A plough's depth wheel runs on a swinging arm, and this part carries the arm behind the last bracket. Sizes are in mm, x forward from the arm's pivot.

- An 80 bush for the pivot passes crosswise through it at x = 0, and a 50 pin root for the depth latch at x = 346, at the same height.
- Two upright plates, 80 apart, grip it from x = 390 to 505. They stand in a space 187 high.
- The arm and latch move beside it, 19.5 from its side face.
- The latch stops the arm with a push along a line through the latch's middle. The line rises rearward at 16° and lies 79.5 to the side of the part's middle.
- The wheel presses upward with 7 kN, up to 450 behind the pivot and 214 to the side of the part's middle.
- Wet soil and stones; 500 a year.

The wheel bends the part upward and also twists it, because it runs to one side. A closed section takes both, so it is S355 hollow section, 120 mm high and 80 mm wide with an 8 mm wall. The width fits between the gripping plates.

The upward bending is greatest where the plates begin: 7 kN x (390 + 450) mm = 5.9 kNm. The section's modulus is about 83 cm³, so the stress there is 71 MPa.

The highest stress is at the latch. To stop the arm, the latch pushes with 7 kN x 450 / (346 x sin 16°) = 33 kN. Of this, 31.7 kN pull lengthwise on the part, 79.5 mm beside its middle, and so bend it sideways by 2.5 kNm. The upward bending here is 7 kN x (346 + 450) mm = 5.6 kNm. Even with the latch's hole counted as empty, upward bending, sideways bending and pull add up to 70 + 64 + 16 = 150 MPa, well under the 355 MPa at which S355 yields.

The tube is sawn to 575 mm. It fills the plates' grip at the front and runs 70 mm past the pivot at the rear, which leaves 30 mm of wall behind the bush. Both cross holes lie at mid-height, where the upward bending stresses the walls least. They are core-drilled in one jig, so that pivot and latch stay parallel. Bush and pin pass through both walls and are welded to each.

The model, in OpenSCAD:

```openscad
// Tail. Along x, from the wheel arm's pivot; y is up, and its holes lie across, along z.

$fn = 96;

PIVOT_BUSH = [80, 50];
TAIL_TUBE = [80, 120];
TAIL_WALL = 8;
TAIL_ENDS = [-780, -205];
WHEEL_PIVOT_X = -710;
LATCH_X = 346;
LATCH_PIN_ROOT = 50;  // the welded seat

module rounded_rect(size, r) {
    offset(r) offset(delta = -r) square(size, center = true);
}

// Hollow section along x, with [x, d] holes along z.
module box_tube(size, wall, ends, holes = []) {
    width = size[0];
    height = size[1];
    length = ends[1] - ends[0];
    difference() {
        translate([ends[0], 0, 0])
            rotate([90, 0, 90])
                linear_extrude(length)
                    difference() {
                        rounded_rect([width, height], 2 * wall);
                        rounded_rect([width - 2 * wall, height - 2 * wall], wall);
                    }
        for (hole = holes)
            translate([hole[0], 0, 0])
                cylinder(d = hole[1], h = 2 * height, center = true);
    }
}

holes = [[0, PIVOT_BUSH[0]], [LATCH_X, LATCH_PIN_ROOT]];

box_tube([TAIL_TUBE[1], TAIL_TUBE[0]], TAIL_WALL, [for (x = TAIL_ENDS) x - WHEEL_PIVOT_X], holes);
```
